A tilting cradle for 500 kg is driven at one end and rests in a bearing at the other. This part is the journal at that idle end. Cables to the cradle pass through it.

Datum: the outer face of the frame's cheek, z outward.

- Cradle: end face at z −65, with a pilot bore of 80 H7, 4 mm deep, and six M8 threads on a 62 mm circle.
- Ball bearing 80 × 110 × 16, from z −17 to −1. Its inner ring turns with the journal and needs a firm seat and a shoulder.
- The journal is put in from outside, through the bearing's 110 mm seat and a 102 mm bore behind it.
- Clear passage for cables: at least 40 mm.
- Load: 4 kN across, at the bearing; ±135° of slow tilting.
- 200 a year.

All its working surfaces are round and share one axis, so it is turned, from C45. The inner end is 79.98 mm, an easy fit in the cradle's pilot. The bearing seat is 80.012, a light interference that keeps the ring from creeping. Between them a collar of 88 mm gives the bearing its shoulder and still passes the 102 mm bore.

The cable bore is 44 mm, with a chamfer at the outer mouth. Six 9 mm holes run the full 69 mm length, so long M8 screws go in from outside. On the 62 mm circle they leave 4.5 mm of metal both to the bore and to the outside.

The load acts 56 mm from the cradle: 4 × 56 = 224 N m. That is about 5 MPa in the tube, before the holes are counted, and adds some 2.4 kN to the most loaded screw.

The part in CadQuery (millimetres):

```python
"""Trunnion."""

import cadquery as cq

CLEARANCE = {3: 3.4, 4: 4.5, 5: 5.5, 6: 6.6, 8: 9, 10: 11, 12: 13.5, 16: 18, 20: 22}  # ISO 273 medium
CLOSE = 0.02  # clearance of a pilot that centres a reducer, a motor or a bearing: h6 in H7
K5 = 0.012

TRUNNION_Z, IDLE_BEARING, IDLE_FLOAT = -69, (80, 110, 16), 1
IDLE_BEARING_Z = -IDLE_BEARING[2] - IDLE_FLOAT
TRUNNION = [(23, TRUNNION_Z), (39.4, TRUNNION_Z), (40 - CLOSE / 2, TRUNNION_Z + 0.6), (40 - CLOSE / 2, -46), (44, -42), (44, IDLE_BEARING_Z), (40 + K5 / 2, IDLE_BEARING_Z), (40 + K5 / 2, -0.6),
            (39.4, 0), (24, 0), (22, -2), (22, TRUNNION_Z + 1)]

result = (
    cq.Workplane("XZ")
    .polyline(TRUNNION)
    .close()
    .revolve(360, (0, 0, 0), (0, 1, 0))
    .copyWorkplane(cq.Workplane("XY"))
    .polarArray(62 / 2, 0, 360, 6)
    .hole(CLEARANCE[8])
)
```
